This block houses a two-finger air gripper's pistons and carries its fingers: 3,000 a year, for dry workshops at 0.7 MPa. Measured in mm from the centre of its 52 x 33.6 base (x long, z up), 24.9 pistons enter from the top and seal on the centreline up to z 32, above a cap on a 26 DIN 472 circlip at z 1.5; a 26 H9 locating recess lies below. Fingers 11.92 wide swing on 4.96 shafts at x ±12.5, z 55.5, loading each with 194 N, over a yoke reaching down to z 42.9. M6 bolts enter the wide faces at x ±18, z 29.7, the -x face at y ±11, z 36.2, and the base at ±(20, 11). The +x face takes M5 fittings at y ±10.5, z 23.5 (rear one feeding straight inward) and an M6 x 0.5 throttle at y -10.5, z 7.7, between front port and cylinder bottom. Switch grooves in both narrow faces are 6.2 wide, 7.4 inside.

Bore and switch grooves both run straight up the block, so a 6063 extrusion supplies them and only needs sawing, boring, milling and drilling. Hard anodising gives pistons and fingers a wearing surface. It narrows each fit by about 0.025 mm, so the bore is cut to 25 mm and the slot to 12.1 mm, leaving 0.07 and 0.15 mm of play.

The slot's floor is at z 38.5, 4.4 mm under the yoke. The bore opens to 26 mm there, through a 30° lead-in, so that piston seals go in uncut. A shallow relief at z 23.5 does the same where the rear port's airway breaks through.

A 3 mm drilling from the base joins the front port to the throttle's chamber, with a seat at its mouth for a plug. The chamber ends in a 2.5 mm reamed seat. Each shaft gets an M5 set screw hole from a narrow face, in the middle of one cheek. The grooves are 11.5 mm deep, which leaves 2 mm to the 25 mm bore and 1.7 mm at the relief.

CAD program (FreeCAD, mm):

```python
"""Body."""

from math import radians, tan
import FreeCAD as App
import Part
from FreeCAD import Vector

M5 = (5, 0.8, 4.2)
M6 = (6, 1.0, 5.1)
M6_FINE = (6, 0.5, 5.5)
DRILL_POINT = 118
TAP_LEAD = 2.5  # pitches that a tap runs past the full thread; each size named _TAP is the full thread's depth
MOUTH = 0.25  # usual countersink at a hole's mouth
EDGE = 0.3  # chamfer on turned pieces
FINE_EDGE = 0.2
BODY_W, BODY_T, BODY_H = 52, 33.6, 60.2
BODY_R = 0.4
BORE = 25
TOP_BORE = 26
SLOT_W, SLOT_Z, SLOT_R, SLOT_CHAMFER = 12.1, 38.5, 0.5, 0.4
SLOT_RUN_OUT = 0.8  # the chamfers end above the slot's floor
TOP_BORE_Z = 38  # the seals pass the slot's edges untouched
LEAD_ANGLE = 30  # lead-in for seals
GROOVE_W = 6.2
GROOVE_LIP, GROOVE_INNER_W, GROOVE_DEPTH = 5.4, 7.4, 11.5  # seat of the magnetic switches
PIVOT_X, PIVOT_Z, PIVOT_D = 12.5, 55.5, 5
SET_SCREW_Y = 11.5
SET_SCREW_TAP = 10.5
SET_SCREW_DRILL = 14
FACE_HOLE_X, FACE_HOLE_Z = 18, 29.7
MOUNT_Y, SIDE_HOLE_Z = 11, 36.2  # M6 mounting holes, 22 apart
MOUNT_TAP, MOUNT_DRILL = 10, 14
BASE_HOLE_X, BASE_TAP, BASE_DRILL = 20, 12, 16  # M6 mounting holes on a diagonal
RECESS_D, RECESS_DEPTH = 26, 1.5  # locating recess 26 H9
RECESS_BORED_D = RECESS_D + 0.04  # with room for the hard anodising
CLIP_GROOVE_D, CLIP_GROOVE_W = 27.2, 1.3  # for a DIN 472 circlip 26 x 1.2
CAP_SEAT_Z = 3.2  # a cone leads the cap's O-ring in and stops its flange
RELIEF_D, RELIEF_W, RELIEF_RAMP = 25.6, 2.8, 0.9  # piston B's seal passes the closing airway untouched
PORT_Y, PORT_Z = 10.5, 23.5  # M5 x 0.8 air ports: the front one opens, the rear one closes
PORT_TAP, PORT_DRILL = 5, 11.5  # for the 4 mm stud of an ISO 16030 M5 fitting
AIRWAY_D, AIRWAY_DEPTH = 2.3, 21.5  # into the bore, from the needle's chamber and from the closing port
RISER_X, RISER_D, RISER_DEPTH = 15.5, 3, 22.8  # joins the opening port to the needle
BALL_SEAT_D = 3.47
BALL_SEAT_DEPTH = 3.1
NEEDLE_Z = 7.7
GASKET_SEAT_D, VALVE_TAP, VALVE_DEPTH = 6.1, 7.5, 12.5  # the needle's chamber
SEAT_D, SEAT_DEPTH = 2.5, VALVE_DEPTH + 3  # the needle's seat, reamed true to the chamber's thread
HOUSING_SEAL = (4.5, 1, 4.5, 1.3)


def tap_reach(thread, full):
    """Depth of the tap's tip for that depth of full thread."""
    return full + TAP_LEAD * thread[1]


def point_length(d):
    return d / 2 / tan(radians(DRILL_POINT / 2))


LEAD_SLOPE = tan(radians(LEAD_ANGLE))
TOP_LEAD = (TOP_BORE - BORE) / 2 / LEAD_SLOPE
SLOT_CHAMFER_Y, SLOT_CHAMFER_Z = SLOT_W / 2 + SLOT_CHAMFER - SLOT_RUN_OUT, SLOT_Z + SLOT_RUN_OUT + FINE_EDGE
RELIEF_LOW, RELIEF_TOP = PORT_Z - RELIEF_W / 2, PORT_Z + RELIEF_W / 2
CLIP_GROOVE_TOP = RECESS_DEPTH + CLIP_GROOVE_W
CAP_LEAD = (RECESS_D - BORE) / 2 / LEAD_SLOPE
FRONT, BACK, RIGHT, LEFT, DOWN = (0, -1, 0), (0, 1, 0), (1, 0, 0), (-1, 0, 0), (0, 0, -1)
PIVOT_HOLES = {way: [(s * PIVOT_X, way[1] * BODY_T / 2, PIVOT_Z) for s in (-1, 1)] for way in (FRONT, BACK)}
FACE_HOLES = {way: [(s * FACE_HOLE_X, way[1] * BODY_T / 2, FACE_HOLE_Z) for s in (-1, 1)] for way in (FRONT, BACK)}
SET_SCREW_HOLES = {way: [(way[0] * BODY_W / 2, -way[0] * SET_SCREW_Y, PIVOT_Z)] for way in (RIGHT, LEFT)}
SIDE_HOLES = [(-BODY_W / 2, s * MOUNT_Y, SIDE_HOLE_Z) for s in (-1, 1)]
BASE_HOLES = [(s * BASE_HOLE_X, s * MOUNT_Y, 0) for s in (-1, 1)]
PORTS = [(BODY_W / 2, s * PORT_Y, PORT_Z) for s in (-1, 1)]
VALVE = (BODY_W / 2, -PORT_Y, NEEDLE_Z)
RISER = (RISER_X, -PORT_Y, 0)


def polygon_face(points):
    return Part.Face(Part.makePolygon([*points, points[0]]))


def turned(outline):
    """The solid of revolution about z, from (diameter, z) corners."""
    section = polygon_face([Vector(d / 2, 0, z) for d, z in outline])
    return section.revolve(Vector(0, 0, 0), Vector(0, 0, 1), 360)


def stepped_hole(steps, mouth=MOUTH, pointed=True):
    """What a hole takes out below z = 0: (diameter, depth) steps, a countersink and the drill's point."""
    outline, top = [(0, 0), (steps[0][0] + 2 * mouth, 0)], mouth
    for d, depth in steps:
        outline += [(d, -top), (d, -depth)]
        top = depth
    return turned([*outline, (0, -depth - pointed * point_length(d))])


def tapped_steps(thread, full, drilled):
    return [(thread[0], tap_reach(thread, full)), (thread[2], drilled)]


def drill(shape, hole, points, way):
    """Cut the hole into the shape at each point of a face that looks that way."""
    turn = App.Rotation(Vector(0, 0, 1), Vector(*way))
    for point in points:
        shape = shape.cut(hole.transformed(App.Placement(Vector(*point), turn).toMatrix()))
    return shape


def block():
    return Part.makeBox(BODY_W, BODY_T, BODY_H, Vector(-BODY_W / 2, -BODY_T / 2, 0))


def upright_edges(shape):
    return [e for e in shape.Edges if e.BoundBox.ZLength > BODY_H - 0.01]


def extrusion():
    """The extrusion, with a switch groove in each narrow face."""
    floor_x = BODY_W / 2 - GROOVE_DEPTH
    groove = Part.makeBox(GROOVE_DEPTH, GROOVE_W, BODY_H, Vector(floor_x, -GROOVE_W / 2, 0))
    groove = groove.fuse(Part.makeBox(
        GROOVE_DEPTH - GROOVE_LIP, GROOVE_INNER_W, BODY_H, Vector(floor_x, -GROOVE_INNER_W / 2, 0)
    )).removeSplitter()
    shape = block().cut(groove).cut(groove.rotated(Vector(0, 0, 0), Vector(0, 0, 1), 180))
    lip_x = BODY_W / 2 - GROOVE_LIP
    return shape.makeFillet(BODY_R, [e for e in upright_edges(shape) if abs(abs(e.CenterOfMass.x) - lip_x) > 0.01])


body = block()
body = body.makeFillet(BODY_R, upright_edges(body))
body = body.makeChamfer(FINE_EDGE, [e for e in body.Edges if e.BoundBox.ZLength < 0.01])
body = body.common(extrusion())

# Cylinder: locating recess, circlip groove, cap seat, bore and top opening
body = body.cut(turned([
    (0, 0), (RECESS_BORED_D + 2 * EDGE, 0), (RECESS_BORED_D, EDGE), (RECESS_BORED_D, RECESS_DEPTH),
    (CLIP_GROOVE_D, RECESS_DEPTH), (CLIP_GROOVE_D, CLIP_GROOVE_TOP), (RECESS_D, CLIP_GROOVE_TOP),
    (RECESS_D, CAP_SEAT_Z), (BORE, CAP_SEAT_Z + CAP_LEAD),
    (BORE, RELIEF_LOW - RELIEF_RAMP), (RELIEF_D, RELIEF_LOW), (RELIEF_D, RELIEF_TOP), (BORE, RELIEF_TOP + RELIEF_RAMP),
    (BORE, TOP_BORE_Z - TOP_LEAD), (TOP_BORE, TOP_BORE_Z), (TOP_BORE, BODY_H), (0, BODY_H),
]))

# Finger slot
slot = Part.makeBox(BODY_W, SLOT_W, BODY_H, Vector(-BODY_W / 2, -SLOT_W / 2, SLOT_Z))
slot = slot.makeFillet(SLOT_R, [e for e in slot.Edges if abs(e.Length - BODY_W) < 0.01])
body = body.cut(slot)

# Lead-in chamfers at the slot's two mouths, with their run-outs
lead_in_x = BODY_W / 2 - SLOT_RUN_OUT + FINE_EDGE
profile = polygon_face([
    Vector(BODY_W / 2, SLOT_CHAMFER_Y, SLOT_CHAMFER_Z),
    Vector(BODY_W / 2, SLOT_CHAMFER_Y + SLOT_RUN_OUT, SLOT_CHAMFER_Z),
    Vector(lead_in_x, SLOT_CHAMFER_Y + FINE_EDGE, SLOT_CHAMFER_Z),
    Vector(lead_in_x, SLOT_CHAMFER_Y, SLOT_CHAMFER_Z),
])
run_out = profile.revolve(Vector(0, SLOT_CHAMFER_Y, SLOT_CHAMFER_Z), Vector(-1, 0, 0), 90)
lead_in = profile.extrude(Vector(0, 0, BODY_H)).fuse(run_out)
for side in (lead_in, lead_in.mirror(Vector(0, 0, 0), Vector(0, 1, 0))):
    for angle in (0, 180):
        body = body.cut(side.rotated(Vector(0, 0, 0), Vector(0, 0, 1), angle))

# Pivot holes and through mounting holes
for way in (FRONT, BACK):
    body = drill(body, stepped_hole([(PIVOT_D, BODY_T / 2)], EDGE, pointed=False), PIVOT_HOLES[way], way)
    body = drill(body, stepped_hole(tapped_steps(M6, MOUNT_TAP, BODY_T / 2), pointed=False), FACE_HOLES[way], way)

# A set screw for each shaft
for way in (RIGHT, LEFT):
    body = drill(body, stepped_hole(tapped_steps(M5, SET_SCREW_TAP, SET_SCREW_DRILL)), SET_SCREW_HOLES[way], way)

# Blind mounting holes
body = drill(body, stepped_hole(tapped_steps(M6, MOUNT_TAP, MOUNT_DRILL)), SIDE_HOLES, LEFT)
body = drill(body, stepped_hole(tapped_steps(M6, BASE_TAP, BASE_DRILL)), BASE_HOLES, DOWN)

# Ports, needle chamber and airways
body = drill(body, stepped_hole(tapped_steps(M5, PORT_TAP, PORT_DRILL)), PORTS, RIGHT)
chamber = [(GASKET_SEAT_D, HOUSING_SEAL[3]), *tapped_steps(M6_FINE, VALVE_TAP, VALVE_DEPTH), (SEAT_D, SEAT_DEPTH)]
body = drill(body, stepped_hole(chamber, pointed=False), [VALVE], RIGHT)
body = drill(body, stepped_hole([(AIRWAY_D, AIRWAY_DEPTH)]), [PORTS[1], VALVE], RIGHT)
body = drill(body, stepped_hole([(BALL_SEAT_D, BALL_SEAT_DEPTH), (RISER_D, RISER_DEPTH)]), [RISER], DOWN)

result = body.removeSplitter()
Part.show(result)
```
